Two of these carry a plastic tote on a picking robot's deck, 140 mm to each side of the centreline, and must bring it to its place along the deck when someone sets it down up to 10 mm off. The tote's base is 286 mm long and has to stand 32 mm above a 3 mm steel tray, which has 5.5 mm holes for each rail at -110 and +55 mm from the tote's centre; side guides begin 16 mm outboard of the rail's centreline. Tote and goods weigh 30 kg, so each rail bears about 150 N, and the robot brakes at 2 m/s²; the yearly need is 100.

The tote slides on this piece every time it is changed, so I choose acetal: it is slippery, doesn't mark the tote and needs no coating. Milling from plate suits 100 a year.

The rail is 336 mm long and 20 mm wide. Its bed is 32 mm high, and each end rises 10 mm more by a 45° ramp. The ramp's foot lies 3 mm beyond the tote's base and its top 13 mm beyond, so a tote set down 10 mm off slides in by its own weight. An R8 hollow at the foot leaves no corner for dirt.

Braking pushes with 30 x 2 = 60 N. Lifting one end of the tote up a 45° ramp takes about half its weight, 150 N, so it stays put.

Two M5 threads, 18 mm deep, take screws from below and leave the bed smooth.

The part in OpenSCAD (millimetres):

```openscad
// Tote rail, at its place along the robot and at its height: the tote's centre lies at x = 285, the tray's top at z = 368, and y = 0 is the rail's own centreline.

$fn = 96;

TRAY_Z = 365;
TRAY_T = 3;
TOTE_L = 310;
TOTE_X = 285;
TOTE_Z = 400;
TOTE_TAPER = 12;
RAIL_W = 20;
RAIL_STOP = 10;
RAIL_SCREWS_X = [-110, 55];
eps = 0.01;

bed = TOTE_L / 2 - TOTE_TAPER + 3;
low = TRAY_Z + TRAY_T;
top = TOTE_Z + RAIL_STOP;
end_r = 2;
bed_r = 8;

// Points along an arc, both ends included.
function arc(centre, r, from, to) =
    let (steps = ceil($fn * abs(to - from) / 360))
    [for (i = [0 : steps])
        let (a = from + (to - from) * i / steps)
        centre + r * [cos(a), sin(a)]];

// One end of the rail, from its foot up over the stop and down the 45 degree ramp to the bed.
side = concat(
    [[bed + 22, low]],
    arc([bed + 22 - end_r, top - end_r], end_r, 0, 90),
    [[bed + 10, top]],
    arc([bed - bed_r * tan(22.5), TOTE_Z + bed_r], bed_r, -45, -90)
);

module rail_profile() {
    polygon(concat(
        side,
        [for (i = [len(side) - 1 : -1 : 0]) [-side[i][0], side[i][1]]]
    ));
}

module rail_screws() {
    for (x = RAIL_SCREWS_X)
        translate([TOTE_X + x, 0, low - eps])
            cylinder(d = 5, h = 18 + eps);
}

// with a ramp at each end that centres the tote
module tote_rail() {
    difference() {
        translate([TOTE_X, 0, 0])
            rotate([90, 0, 0])
                linear_extrude(height = RAIL_W, center = true)
                    rail_profile();
        rail_screws();
    }
}

tote_rail();
```
